Design the pin on which a drone's arm folds. It stands in a cast aluminium fork and carries the arm's knuckle.

Measured along the pin from the fork's top face: upper lug 0 to 12 mm, knuckle 13 to 37, lower lug 38 to 50, with a 1 mm plastic washer on each side of the knuckle. The lugs are reamed to 12.00 mm, the knuckle to 12.05. A lock nut, 20.8 mm over its corners, stands on the fork 24 mm from the pin's axis; it may be on either face.

In flight, latches hold the joint and the pin sees about 0.9 kN across it. The worse case is on the ground: unlatched, the arm's weight bends the joint with 55 N m. The arm swings 125 degrees by hand, a few times a day, in rain. The pin must stay put in the fork, yet come out with hand tools. 1,600 a year.

The unlatched arm sets the load. The lugs' middles are 38 mm apart, so 55 N m becomes 1.45 kN across the pin at each lug.

I turn it from 42CrMo4 bar, 11.97 mm across, which slides into the reamed lugs. The top has a head 18 mm across and 4 high. It clears the lock nut's corners by 4.6 mm. The lower end is tapped M6, 14 mm deep, for a screw and a large washer.

With a round, smooth head the pin couldn't be held while that screw is undone: a stiff screw would spin the pin in the lugs instead of coming out. The head therefore has a hexagon socket, 6 mm across the flats and 4 deep, as in an M8 cap screw. It is broached over a 6.1 mm hole, which runs 2 mm deeper to take the chips.

The shank is 49.7 mm long, 0.3 less than the fork. The washer therefore meets the lug before it meets the pin, and the screw draws the pin fast without end play.

The thread hollows the pin where it crosses the lower gap. There 1.45 kN over 84 mm² gives 17 MPa of shear. Bending counts for more: 1.45 kN x 7 mm, from the lug's middle to the knuckle, over a section modulus of 158 mm³ gives 64 MPa. Both are small for this steel. In the lug the pin presses with 1,450 / (12 x 12) = 10 MPa. Nickel, 5 µm thick, slows rust but has pores that let rain through to the steel, so the shank also goes in with water-resistant grease, renewed every year. The same grease fills the socket, where rain would stand.

The model, in CadQuery:

```python
"""Pivot sleeve."""

import math
import cadquery as cq

PIVOT_D = 12
LUG_H = 50
PITCH = {3: 0.5, 4: 0.7, 5: 0.8, 6: 1.0, 8: 1.25, 10: 1.5, 12: 1.75}

SLEEVE_HEAD, SLEEVE_L, SLEEVE_THREAD = (18, 4), LUG_H - 0.3, (14, 18)
SLEEVE_KEY, SLEEVE_PILOT = (6, 4), (6.1, 6)  # a hexagon socket holds the pin while its screw is undone: flats and depth; d and depth of the hole it is broached over

r = PIVOT_D / 2 - 0.015
sleeve = (
    cq.Workplane("XZ")
    .polyline([(0, -SLEEVE_L), (r - 0.5, -SLEEVE_L), (r, 0.5 - SLEEVE_L), (r, 0), (SLEEVE_HEAD[0] / 2, 0), (SLEEVE_HEAD[0] / 2, SLEEVE_HEAD[1]), (0, SLEEVE_HEAD[1])])
    .close()
    .revolve(360, (0, 0, 0), (0, 1, 0))
    .faces("<Z").workplane()
    .hole(6, SLEEVE_THREAD[0])
    .faces("<Z").workplane()
    .hole(6 - PITCH[6], SLEEVE_THREAD[1])
    .faces(">Z").workplane()
    .hole(*SLEEVE_PILOT)
    .faces(">Z").workplane()
    .polygon(6, SLEEVE_KEY[0] / math.cos(math.pi / 6))
    .cutBlind(-SLEEVE_KEY[1])
)

result = sleeve
```
